The neck of an air-cooled robot welding torch carries current, gas and wire from the holder to the tip.

- Datum: its rear end and axis. The front end lies 283.5 mm ahead and 58.5 mm to the side, turned by 45°.
- A clamp with a 14 mm bore grips the first 25 mm and passes 350 A into it.
- A body supports it from 53 to 137 mm, so it must be straight there.
- An insulating sleeve and a steel jacket lie closely over the rest of it.
- A wire liner 4 mm thick runs inside, and the shielding gas flows round it.
- A brass tip holder is brazed into the front end with a spigot 12 mm long.
- 25 a year are needed.

One copper tube can do all three jobs: its wall carries the current, its bore the liner and the gas. The clamp sets 14 mm outside. A bore of 8 mm leaves 38 mm² round the liner for gas, and a wall of 3 mm that bears the clamp's squeeze.

The wall's section is 104 mm², so 350 A makes 3.4 A/mm². Over 306 mm of tube that is about 6 W when cold, little enough to do without water.

The end points and the 45° fix where the two straights meet, 225 mm from the rear. I bend there at a radius of 50 mm, 3.6 times the diameter. The steel jacket can't be pushed round a finished bend. So the tip holder is brazed in first, sleeve and jacket are slid on from the rear while the tube is straight, and all three are bent as one. For the jacket, 19 mm outside, the radius is 2.6 times the diameter. The tube is then straight for 204 mm, well past the body, and for 62 mm at the front, where the spigot goes in.

The part in OpenSCAD (millimetres):

```openscad
// Torch neck.

$fn = 192;
eps = 0.01;

torch_y = 108;
torch_tip = 430;
neck_d = 14;
neck_wall = 3;
neck_r = 50;
neck_bend = 45;
neck_z0 = 97;
nozzle_l = 70;
neck_slant = (torch_y - neck_r * (1 - cos(neck_bend))) / sin(neck_bend);
neck_straight = torch_tip - neck_z0 - neck_r * sin(neck_bend) - neck_slant * cos(neck_bend);

// A round rod along the line of the neck, longer by over at both ends.
module neck_rod(d, over = 0) {
    translate([0, 0, -over])
        cylinder(d = d, h = neck_straight + over + eps);

    translate([0, -neck_r, neck_straight]) {
        rotate([90, 0, 90])
            rotate_extrude(angle = neck_bend)
                translate([neck_r, 0])
                    circle(d = d);

        rotate([neck_bend, 0, 0])
            translate([0, neck_r, -eps])
                cylinder(d = d, h = neck_slant - nozzle_l + over + eps);
    }
}

module neck_tube(d, bore) {
    difference() {
        neck_rod(d);
        neck_rod(bore, over = 1);
    }
}

neck_tube(neck_d, neck_d - 2 * neck_wall);
```
